Body that carries a vacuum pump's pieces. Heights from its bottom face, angles from +x; connector at -y, outlet +y, vent block -x.

- Casing: 113 outside, bore 92, lower face at 43.5, full bore from 45.3. O-ring 89 x 2 seals in that bore. Four M4 screws from below on 104 at 45°; four 5 mm dowels on 104 at 55°, 10 deep. It must come off for service without prying.
- Drag sleeve: 75.98 across, from 32 up; its shoulder rests at 50.
- Motor housing, from below: 43.98 tube, flange 60 x 5, four M3 on 51 at 45°, with a 3.2 mm lead bundle. Clip and earth lug: M3 on 58.5 at 305° and 210°.
- Cover below: four M4 on 79 at 45°, O-ring 65 x 2.
- Side ports, 16 mm: connector at 18.5 (M2.5, 20.6 square, O-ring 19 x 1.5), outlet at 21.5 (M3 on 36, O-ring 19 x 1.5), vent block at 20 (M5, 38 x 22, its O-ring 18 x 5 on the plain flat).
- 1 bar outside; seized rotor, 4.2 kN per dowel.
- 600 a year.

I turn it from 6061-T6 bar, then mill three flats for the ports. The 76 mm well and the 44 mm bore centre the drag sleeve and the motor, so they must run true to each other.

The spigot is 91.9 mm across. Its groove floor of 89 mm leaves 1.5 mm for the 2 mm cord, a 25% squeeze. The spigot's top at 50 mm takes the sleeve's shoulder.

Between the bores a 5 mm web carries the motor. Above it a 70 mm room leaves a ring 13 mm wide round the housing for gas and leads. A 7 mm notch in the 44 mm bore lets the lead bundle pass as the motor goes in.

A dowel's 4.2 kN on 5 x 9.5 mm of hole averages 88 MPa; the mouth sees more and may dent. Two more long holes on the 104 mm circle end in 8 mm of M4 thread, so casing screws moved there push the casing off.

The model, in CadQuery:

```python
"""Base."""

import math
import cadquery as cq

EDGE = 0.5  # usual chamfer
SLIP = 0.05
CLEAR = {2.5: 2.9, 3: 3.4, 4: 4.5, 5: 5.5}
PITCH = {2: 0.4, 2.5: 0.45, 3: 0.5, 4: 0.7, 5: 0.8, 6: 1}
BODY_D = 113
BASE_TOP = 57
COVER_H = 14
CASING_PCD = 104
DOWEL_D = 5
DOWEL_DEEP = 11
JACK_TAP = 8  # two casing screws, moved to these threads, push the casing off its seal
FRONT_FLAT, SIDE_FLAT = 54, 48
BACK_FLAT = 51
STACK_D, SPIGOT_H = 92, 7
SPIGOT_GROOVE_D, SPIGOT_GROOVE_W, SPIGOT_GROOVE_UP = 89, 2.7, 2.5
WELL_D, WELL_Z, PLENUM_D, PLENUM_Z, HOLLOW_D = 76, 45, 70, 24, 62
COVER_PCD = 79
COVER_TAP = 8
PORT_D = 16
PORT_Z = 34
PORT_GROOVE = (19, 23.4, 1.15)
STUB_Z = 35.5
STUB_PCD = 36
STUB_TAP = 7
BLOCK_BOLTS, BLOCK_TAP = (38, 22), 8.5
SOCKET_Z = 32.5
SOCKET_HOLES = 20.6
SOCKET_TAP = 6.5
HOUSING_D = 44
HOUSING_FLANGE_T = 5
HOUSING_PCD = 51
NOTCH_W, NOTCH_R = 7, 25  # in the 44 mm bore: the leads pass here as the motor goes in
FLOOR_PCD = 58.5
CLIP_ANGLE = 35
EARTH_ANGLE = -60
BASE_H = BASE_TOP - COVER_H
STACK_Z = BASE_TOP + SPIGOT_H
FRONT = cq.Plane((0, -FRONT_FLAT, SOCKET_Z - COVER_H), (1, 0, 0), (0, -1, 0))
SIDE = cq.Plane((-SIDE_FLAT, 0, PORT_Z - COVER_H), (0, -1, 0), (-1, 0, 0))
BACK = cq.Plane((0, BACK_FLAT, STUB_Z - COVER_H), (-1, 0, 0), (0, 1, 0))
UNDERSIDE = cq.Plane((0, 0, 0), (1, 0, 0), (0, 0, -1))
SHOULDER = cq.Plane((0, 0, BASE_H), (1, 0, 0), (0, 0, 1))


def bolt_circle(pcd, count=4, start=45):
    turns = [math.radians(start + 360 * i / count) for i in range(count)]
    return [(pcd / 2 * math.cos(a), pcd / 2 * math.sin(a)) for a in turns]


def bolt_grid(wide, high):
    return [(x * wide / 2, y * high / 2) for x, y in ((1, 1), (-1, 1), (-1, -1), (1, -1))]


def around(r, angle):
    """A place at an angle from the connector's side."""
    return (r * math.sin(math.radians(angle)), -r * math.cos(math.radians(angle)))


CASING_AT = bolt_circle(CASING_PCD)
COVER_AT = bolt_circle(COVER_PCD)
HOUSING_AT = bolt_circle(HOUSING_PCD)
STUB_AT = bolt_circle(STUB_PCD)
DOWEL_AT = bolt_circle(CASING_PCD, 4, 55)
JACK_AT = bolt_circle(CASING_PCD, 2, 35)
SOCKET_AT, BLOCK_AT = bolt_grid(SOCKET_HOLES, SOCKET_HOLES), bolt_grid(*BLOCK_BOLTS)
CLIP_AT, EARTH_AT = (around(FLOOR_PCD / 2, angle) for angle in (CLIP_ANGLE, EARTH_ANGLE))


def turned(corners):
    """The revolve of corners (diameter, z)."""
    return (
        cq.Workplane("XZ")
        .polyline([(d / 2, z) for d, z in corners])
        .close()
        .revolve(360, (0, 0, 0), (0, 1, 0))
    )


def blind_holes(plane, places, d, deep, core, further):
    """Tapped or reamed holes below a plane, whose core is drilled further."""
    floor = -deep - further
    hole = turned([(0, 0), (0, floor - 0.18 * core), (core, floor), (core, -deep), (d, -deep), (d, 0)]).val()
    return cq.Workplane(plane).pushPoints(places).eachpoint(lambda loc: hole.moved(loc), True)


def tapped(plane, places, d, deep):
    return blind_holes(plane, places, d, deep, d - PITCH[d], 3 * PITCH[d])


SEAL_Z = BASE_TOP + SPIGOT_GROOVE_UP
BASE_OUT = [
    (BODY_D, 0),
    (BODY_D, BASE_H),
    (STACK_D - 2 * SLIP, BASE_H),
    (STACK_D - 2 * SLIP, STACK_Z - COVER_H),
]
BASE_IN = [
    (HOLLOW_D, 0),
    (HOLLOW_D, HOUSING_FLANGE_T),
    (HOUSING_D, HOUSING_FLANGE_T),
    (HOUSING_D, PLENUM_Z - COVER_H),
    (PLENUM_D, PLENUM_Z - COVER_H),
    (PLENUM_D, WELL_Z - (WELL_D - PLENUM_D) / 2 - COVER_H),
    (WELL_D, WELL_Z - COVER_H),
    (WELL_D, STACK_Z - COVER_H),
]

base = (
    turned(BASE_OUT + BASE_IN[::-1])
    .faces("<Z").edges().chamfer(EDGE)
    .faces(">Z").edges().chamfer(EDGE)
    .edges("%CIRCLE").edges(cq.selectors.RadiusNthSelector(0)).edges("<Z").chamfer(EDGE)
    .edges("%CIRCLE").edges(cq.selectors.RadiusNthSelector(-1)).edges(">Z").chamfer(0.2)
)

# spigot's seal groove
base = base.cut(
    cq.Workplane("XY", origin=(0, 0, SEAL_Z - COVER_H))
    .circle(BODY_D / 2)
    .circle(SPIGOT_GROOVE_D / 2)
    .extrude(SPIGOT_GROOVE_W)
)

# casing screws, jacking threads and dowels
base = (
    base.cut(cq.Workplane("XY").pushPoints(CASING_AT).circle(CLEAR[4] / 2).extrude(BASE_H))
    .cut(cq.Workplane("XY").pushPoints(JACK_AT).circle(4 / 2).extrude(BASE_H))
    .cut(cq.Workplane("XY").pushPoints(JACK_AT).circle(CLEAR[4] / 2).extrude(BASE_H - JACK_TAP))
    .cut(blind_holes(SHOULDER, DOWEL_AT, DOWEL_D, DOWEL_DEEP, DOWEL_D - 0.2, 1))
)

# housing screws, the leads' notch, and threads for their clip and the earth screw
flange = cq.Workplane("XY", origin=(0, 0, HOUSING_FLANGE_T))
flange_t = PLENUM_Z - COVER_H - HOUSING_FLANGE_T
base = base.cut(
    flange.pushPoints(HOUSING_AT + [CLIP_AT, EARTH_AT]).circle(3 / 2).extrude(flange_t)
).cut(
    cq.Workplane("XY", origin=(0, -HOUSING_D / 2, HOUSING_FLANGE_T))
    .slot2D(2 * (NOTCH_R - HOUSING_D / 2) + NOTCH_W, NOTCH_W, 90)
    .extrude(flange_t)
)

base = base.cut(tapped(UNDERSIDE, COVER_AT, 4, COVER_TAP))

# flats, each with its port and threads
for flat, places, d, deep in (
    (FRONT, SOCKET_AT, 2.5, SOCKET_TAP),
    (SIDE, BLOCK_AT, 5, BLOCK_TAP),
    (BACK, STUB_AT, 3, STUB_TAP),
):
    base = (
        base.cut(cq.Workplane(flat).rect(BODY_D, BODY_D).extrude(BODY_D))
        .cut(cq.Workplane(flat).circle(PORT_D / 2).extrude(-BODY_D / 2))
        .cut(tapped(flat, places, d, deep))
    )

groove_in, groove_out, groove_deep = PORT_GROOVE
for flat in (FRONT, BACK):
    base = base.cut(
        cq.Workplane(flat).circle(groove_out / 2).circle(groove_in / 2).extrude(-groove_deep)
    )

result = base
```
